- The upper wall of a buoy's dry equipment well, at the waterline, where waves and air reach it.
- Its lower end stands on a flat steel ring plate. Its upper end, 572.5 mm higher, carries a hatch ring 324 mm outside. Both joints are watertight.
- A plastic float surrounds it. The float's bore is 329 mm at its narrowest, 220 mm above the lower end, and may push sideways there with 10 kN.
- Cables loop inside, out to a radius of 151 mm.
- Outside water pressure: 1 m head.
- No upkeep for two years.
- One per buoy, 60 a year.

Paint at a waterline gets chipped, and the wall behind the float cannot be reached to touch it up. That settles 316 stainless: it stands the splash zone where the coating fails, and it welds to the steel plate below with a suitable filler.

A 324 × 3 mm pipe matches the hatch ring. It leaves 2.5 mm to the float at the narrowest point and an inside radius of 159 mm, 8 mm clear of the cables.

Three millimetres is enough. A 10 kN push at 220 mm bends the foot with 2.2 kN m; over π × 160.5² × 3 mm³ that is 9 MPa. A metre of water adds about 0.5 MPa of hoop stress.

The piece is sawn square at both ends and has no holes, so the only seams to leak-test are its two end welds.

The part in CadQuery (millimetres):

```python
"""Well barrel."""

import cadquery as cq

RECESS_Z = 610
BARREL_D, BARREL_WALL = 324, 3
LID_Z = 1202
LID_FLANGE_T = 19.5
BARREL_TOP = LID_Z - LID_FLANGE_T


def pipe(d, wall, length):
    return cq.Workplane("XY").circle(d / 2).circle(d / 2 - wall).extrude(length)


def make_well_barrel():
    return pipe(BARREL_D, BARREL_WALL, BARREL_TOP - RECESS_Z)


result = make_well_barrel()
```
